When power fails, a pin drops beside a robot joint's motor shaft and must catch something that turns with it. That is this part.

- Shaft: 25 mm. The part turns freely on it, clamped between two friction plates 35 mm across that slip at 1.9 Nm.
- Pin: axis 39 mm from the shaft's, stem 4 mm. Its collar, 9 mm across, does the catching. The stem is always there and must be passed.
- Height: the collar sweeps a space 2.5 mm high. The part must run clear of the guide below and of the lifted collar above.
- Speed: 3,030 rpm, caught at once, in either direction.
- The gear behind the shaft reduces 101 to 1. The joint may turn at most 2° before it is caught.
- It must survive repeated stops without bending.
- 6,000 a year.

Two arms catch within half a turn of the shaft: 180° / 101 = 1.8° at the joint. A single arm would allow 3.6° and run out of balance.

The clutch spares the part the rotor's energy, but the star's own must go somewhere: about 0.16 J at 3,030 rpm. The arms take it as springs. Their flanks bow outward from a 2 mm tip toward the hub, so the bending stress is nearly even along them and more of the steel works. I estimate 1,130 MPa, which calls for 42CrMo4 hardened to about 50 HRC, with a yield near 1,500. Radii of 12 mm lead the arms into the 35 mm hub.

The tips reach 36.6 mm: 0.4 mm clear of the stem and 2.1 mm under the collar. At 1.5 mm thick the star keeps 0.5 mm above and below. It is flat, so it is stamped, then hardened.

The part in FreeCAD (millimetres):

```python
"""Large brake star."""

import math
import FreeCAD as App
import Part
from FreeCAD import Vector

tail = 12.5
shim = 17.5
# An arm of the star takes a stop from full speed as a spring, and its bowed flanks stress it evenly: 0.16 J give
# 1130 MPa at most, in steel that yields at 1500. Before an arm meets the pin, the joint can turn 1.8 degrees.
arms = 2
arm, arm_bow, arm_root = 9, 1.7, 12  # width at the axis, rise of a flank, fillet
pin = 39
STAR_T, STAR_TIP, STAR_CLEAR = 1.5, 2, 0.4
BRAKE_PIN = 2
TIP_ROUND = 0.5

Z = Vector(0, 0, 1)
tip = pin - BRAKE_PIN - STAR_CLEAR


def arc(center, r, start, end):
    """Counterclockwise arc, angles in radians."""
    return Part.ArcOfCircle(Part.Circle(center, Z, r), start, end).toShape()


# Circle of an arm's upper flank
drop = (arm - STAR_TIP) / 2
chord = math.hypot(tip, drop)
flank_r = (chord ** 2 / 4 + arm_bow ** 2) / (2 * arm_bow)
flank = Vector(tip / 2, (arm + STAR_TIP) / 4, 0) - Vector(drop, tip, 0) * ((flank_r - arm_bow) / chord)

# Center of the root fillet, which touches the hub and the flank from outside
hub_reach, flank_reach = shim + arm_root, flank_r + arm_root
d = flank.Length
along = (hub_reach ** 2 - flank_reach ** 2 + d ** 2) / (2 * d)
across = math.sqrt(hub_reach ** 2 - along ** 2)
root = flank * (along / d) + Vector(-flank.y, flank.x, 0) * (across / d)
hub_angle = math.atan2(root.y, root.x)
root_angle = math.atan2(root.y - flank.y, root.x - flank.x)

# Center of the round at the tip, inside the flank
x = tip - TIP_ROUND
corner = Vector(x, flank.y + math.sqrt((flank_r - TIP_ROUND) ** 2 - (x - flank.x) ** 2), 0)
tip_angle = math.atan2(corner.y - flank.y, corner.x - flank.x)

# Upper side of an arm, from the hub to the tip
side = [
    arc(root, arm_root, hub_angle + math.pi, root_angle + math.pi),
    arc(flank, flank_r, tip_angle, root_angle),
    arc(corner, TIP_ROUND, 0, tip_angle),
]
# Out along the lower side, across the tip, back along the upper side, and round the hub to the next arm
one_arm = [e.mirror(Vector(0, 0, 0), Vector(0, 1, 0)) for e in side]
one_arm.append(Part.LineSegment(Vector(tip, -corner.y, 0), Vector(tip, corner.y, 0)).toShape())
one_arm += side[::-1]
one_arm.append(arc(Vector(0, 0, 0), shim, hub_angle, 2 * math.pi / arms - hub_angle))

outline = Part.Wire([e.rotated(Vector(0, 0, 0), Z, i * 360 / arms) for i in range(arms) for e in one_arm])
star = Part.Face(outline).extrude(Vector(0, 0, STAR_T))

result = star.cut(Part.makeCylinder(tail + 0.1, STAR_T + 2, Vector(0, 0, -1)))
Part.show(result)
```
